In a toy's drive, this gear turns the motion through a right angle and slows it 3:1, then passes it on at 3.6:1. It runs at 3,000 rpm on a fixed 2 mm pin between bosses 8.4 mm apart. Measured along the pin from the motor's axis, the bosses end at +0.2 and -8.2 mm; the acetal motor pinion (8 teeth, module 0.5, 20°, shift +0.3) lies 3.6 to 8.4 mm from the pin's axis, and the acetal wheel that it drives (36 teeth, shift -0.3, centres 11.5 mm apart) fills -7.8 to -5.3 mm. The torque reaches about 4 mN m when the toy is held; 100,000 a year are needed.

Two ratios on one pin call for one piece with two sets of teeth: 3 x 8 = 24 on the crown and 36/3.6 = 10 on the pinion. Both mates are acetal, so this gear is nylon, since unlike plastics wear less together. Moulding forms it in a single draw along the pin.

The crown teeth stand on a 1.5 mm disc, between radii of 5.7 and 6.9 mm, well inside the motor pinion's length. Their flanks are straight, which is enough for a face only 1.2 mm wide. At 6.3 mm, 4 mN m is 0.6 N, and a tooth 1.05 mm thick at its root bends at about 3 MPa.

The small pinion has a shift of +0.3 against undercut, matched by the wheel's -0.3. A 3.8 mm hub runs on to the far boss and keeps the gear upright. The gate sits on the pinion's end, a thrust face, so its scar must be trimmed flush.

CAD program (FreeCAD, mm):

```python
"""Crown gear."""

import math
import FreeCAD as App
import Part
from FreeCAD import Vector

MODULE, PRESSURE_ANGLE, BACKLASH, SHIFT = 0.5, 20, 0.08, 0.3
MOTOR_TEETH = 8
CROWN_TEETH = 24
PINION_TEETH = 10
CROWN_RIM, CROWN_BACK, CROWN_TOOTH = (5.7, 6.9), -4.3, (0.4, 1.05)
SECOND_WHEEL = (-8, -5.3)
GEAR_BORE = 2.15
GEAR_HUB_D = 3.8


def polar(radius, degrees):
    return Vector(radius * math.cos(math.radians(degrees)), radius * math.sin(math.radians(degrees)), 0)


CROWN_PITCH_X = -MODULE * (MOTOR_TEETH / 2 + SHIFT)
CROWN_ROOT_X = CROWN_PITCH_X - 1.3 * MODULE
GEAR_END = SECOND_WHEEL[0]


def teeth(count, shift):
    """The outline of an involute gear, with a tooth on +X."""
    pitch, lean = MODULE * count / 2, math.radians(PRESSURE_ANGLE)
    base = pitch * math.cos(lean)
    root = pitch - MODULE * (1.25 - shift)
    tip = pitch + MODULE * (1 + shift) - 0.1 * (count <= PINION_TEETH)

    def involute(a):
        return math.tan(a) - a

    def half(r):
        thickness = MODULE * (math.pi / 2 + 2 * shift * math.tan(lean)) - BACKLASH
        return math.degrees(thickness / (2 * pitch) + involute(lean) - involute(math.acos(min(1, base / r))))

    foot, edges = max(base, root), []
    for k in range(count):
        middle = 360 * k / count
        up, down = ([polar(r, middle + side * half(r)) for r in (foot, (foot + tip) / 2, tip)] for side in (-1, 1))
        rim = [polar(root, a) for a in (middle - half(root), middle + half(root), middle + 360 / count - half(root))]
        if root < base:
            edges.append(Part.LineSegment(rim[0], up[0]).toShape())
        edges.append(Part.Arc(*up).toShape())
        edges.append(Part.LineSegment(up[2], down[2]).toShape())
        edges.append(Part.Arc(*down[::-1]).toShape())
        if root < base:
            edges.append(Part.LineSegment(down[0], rim[1]).toShape())
        edges.append(Part.LineSegment(rim[1], rim[2]).toShape())
    return Part.Face(Part.Wire(edges))


def toothed(count, shift, x0, x1):
    return teeth(count, shift).translated(Vector(0, 0, x0)).extrude(Vector(0, 0, x1 - x0))


def hub(d, z0, z1):
    return Part.makeCylinder(d / 2, z1 - z0, Vector(0, 0, z0))


(inner, outer), (tip, root) = CROWN_RIM, CROWN_TOOTH
crown_top = CROWN_PITCH_X + MODULE
profile = Part.makePolygon([
    Vector(inner, root / 2, CROWN_ROOT_X),
    Vector(inner, tip / 2, crown_top),
    Vector(inner, -tip / 2, crown_top),
    Vector(inner, -root / 2, CROWN_ROOT_X),
    Vector(inner, root / 2, CROWN_ROOT_X),
])
tooth = Part.Face(profile).extrude(Vector(outer - inner, 0, 0))
crown = [tooth.rotated(Vector(0, 0, 0), Vector(0, 0, 1), 360 * k / CROWN_TEETH) for k in range(CROWN_TEETH)]

gear = hub(2 * outer + 0.4, CROWN_BACK, CROWN_ROOT_X).multiFuse([
    toothed(PINION_TEETH, SHIFT, GEAR_END, CROWN_BACK),
    hub(GEAR_HUB_D, CROWN_BACK, 0),
    *crown,
]).removeSplitter()
gear = gear.cut(hub(GEAR_BORE, GEAR_END, 0))

result = gear
Part.show(result)
```
